Two servo drives stand on a 4 mm plate at a painting robot's elbow, and they need a hood. Origin: elbow axis, on the plate; the hood is on the −z side. All in mm.

- Plate outline: a 76 radius about (0, 0) and a 67 radius about (0, −194), joined by tangents.
- The drives fill x ±63, y −162 to 25, and reach z −102.
- M4 standoffs, 100 tall, at (±28, −222) and (0, 49).
- A connector with an M16 neck, held by a nut, goes through the top at (0, −185).
- A conduit gland, M25 × 1.5 with 15 of thread and a 5 thick nut, leaves radially at 123° from x toward y, at z −44.

Air inside is at 50 Pa; outside there is solvent mist, so static must drain away. The hood must wipe clean. Thirty a year.

The hood is a deep, rounded shell, 337 × 152 × 107 mm, with a skewed outlet. At thirty a year a mould makes no sense, and folded sheet would leave seams that collect paint. Powder printing in PA12 makes it in one piece, and conductive paint seals it and drains static.

The outline matches the plate, with 2.5 mm walls. The inside of the top is at 104.5 mm, 2.5 mm above the drives. The outer edge has a 22 mm radius, so it wipes clean.

Three 12 mm bosses inside the top rest on the standoffs. The screws therefore squeeze 7 mm of solid nylon and don't pull the thin top down.

They can't press the rim onto the plate either. Under a bare rim, a print error of 0.3 mm over the 100 mm depth can leave a gap along its 837 mm, about 250 mm². At 50 Pa that loses some 80 l/min, which is all the purge air the arm gets. The rim is therefore bedded on a continuous 1.5 mm bead of peelable liquid gasket, which cures before the purge is used. The bead's section is 1.8 mm², and a 0.3 mm gap under the 2.5 mm rim takes 0.75 mm². What squeezes out is wiped flush. The gasket is silicone-free, as silicone makes craters in wet paint. It insulates the rim, so the hood's paint drains its static through the screws and standoffs. Each time the hood comes off, the old bead is peeled away and a new one laid.

The gland can't seal on a curve, so it gets a flat boss 38 mm across and 9.5 mm thick. That leaves 5.5 mm of its thread for the 5 mm nut. The connector's hole is 16.5 mm, straight through the wall.

The part in CadQuery (millimetres):

```python
"""Wrist pod cover."""

import math
import cadquery as cq


def ring(diameter, angles):
    return [(diameter / 2 * math.cos(math.radians(a)), diameter / 2 * math.sin(math.radians(a))) for a in angles]


TEACH_THREAD = 16
PANEL_PLAY = 0.5
COVER_HOLE = 5
POD_WALL = 2.5
PORT_BOSS = 38
PORT_THICK = 9.5
PORT_PLAY = 0.4
CROWN_R = 76
CROWN_END_R = 67
CROWN_Y = -194
CROWN_DEPTH = 107
CROWN_EDGE = 22
PILLARS = [(-28, -222), (28, -222), (0, 49)]
PILLAR_LENGTH = 100
TEACH_AT = (0, -185)
CROWN_PORT_ANGLE, CROWN_PORT_R, CROWN_PORT_Z = 123, 80, -44
NW17_THREAD = 25
CROWN_PORT = cq.Plane(
    origin=(*ring(2 * CROWN_PORT_R, [CROWN_PORT_ANGLE])[0], CROWN_PORT_Z),
    xDir=(0, 0, 1),
    normal=(*ring(2, [CROWN_PORT_ANGLE])[0], 0),
)


def crown_outline(inset=0):
    taper = math.degrees(math.asin((CROWN_R - CROWN_END_R) / CROWN_Y))
    root = ring(2 * (CROWN_R - inset), (taper, 90, 180 - taper))
    end = [(x, CROWN_Y + y) for x, y in ring(2 * (CROWN_END_R - inset), (180 - taper, 270, taper))]
    return (
        cq.Workplane("XY")
        .moveTo(*root[0])
        .threePointArc(root[1], root[2])
        .lineTo(*end[0])
        .threePointArc(end[1], end[2])
        .close()
    )


def crown_body(wall):
    return (
        crown_outline(wall)
        .extrude(-(CROWN_DEPTH - wall))
        .faces("<Z")
        .edges()
        .fillet(CROWN_EDGE - wall)
    )


# its rim is bedded on peelable liquid gasket
pod = crown_body(0).cut(crown_body(POD_WALL))

pillars = cq.Workplane("XY", origin=(0, 0, -PILLAR_LENGTH)).pushPoints(PILLARS)
pod = pod.union(pillars.circle(6).extrude(-(CROWN_DEPTH - PILLAR_LENGTH - 1.5)))
pod = pod.cut(pillars.circle(COVER_HOLE / 2).extrude(-CROWN_DEPTH))

port = cq.Workplane(CROWN_PORT)
pod = pod.union(port.circle(PORT_BOSS / 2).extrude(-PORT_THICK))
pod = pod.cut(cq.Workplane(CROWN_PORT).circle((NW17_THREAD + PORT_PLAY) / 2).extrude(-PORT_THICK))

teach_hole = (
    cq.Workplane("XY", origin=(*TEACH_AT, -CROWN_DEPTH))
    .circle((TEACH_THREAD + PANEL_PLAY) / 2)
    .extrude(POD_WALL)
)
pod = pod.cut(teach_hole)

result = pod
```
